A strapping arch hangs from two carriages and straddles a stack of bricks. Two parallel beams form its top; this is one of them.

Datum: the arch's middle, at the beams' top face.
- Carriage plates stand on the beams from 305 to 325 mm either side.
- A tower hangs from the beams on each side, between 700 and 1120 mm out. It weighs 0.9 kN, centred near 850 mm, and both beams share it.
- On the front beam's outer face a bracket, 43 to 55 mm below the top, carries a strapping head of 0.5 kN. The head can push back up with 1 kN.
- The arch starts and stops with every strap, so the towers must not nod.
- 80 a year, for two arches a line.

The towers reach 1120 mm to each side, so the beam is 2240 mm long and runs through in one piece. I use 60 x 100 x 4 mm tube in S235, standing on its narrow side.

Outside the carriage plate each beam holds 0.45 kN at 525 mm, which makes 236 N m. The modulus is about 30 500 mm³, so the stress is under 8 MPa. The head's push of 1 kN adds about 0.16 kN m between the carriage plates, which makes 13 MPa there. Strength is no issue; the depth is for stiffness. Under the tower's weight the beam sinks by only about 0.2 mm there.

The 100 mm high side also gives the head's bracket a flat face to weld to, with tube above and below it. Both ends are sawn square and the beam has no holes, so front and rear beams are the same piece.

CAD program (CadQuery, mm):

```python
"""Arch beam, about its own centre: 50 below the beams' top face, and 105 to one side of the arch's middle."""

import cadquery as cq

ARCH_U = 1120
ARCH_BEAM = (60, 100, 4)  # box bar stock: w, h, wall


def stock(section, length):
    """A length of bar along x, about the origin."""
    w, h, wall = section
    outer = cq.Workplane("YZ").rect(w, h).extrude(length / 2, both=True).edges("|X").fillet(2 * wall)
    inner = (
        cq.Workplane("YZ")
        .rect(w - 2 * wall, h - 2 * wall)
        .extrude(length / 2, both=True)
        .edges("|X")
        .fillet(wall)
    )
    return outer.cut(inner)


section = ARCH_BEAM
length = 2 * ARCH_U

result = stock(section, length)
```
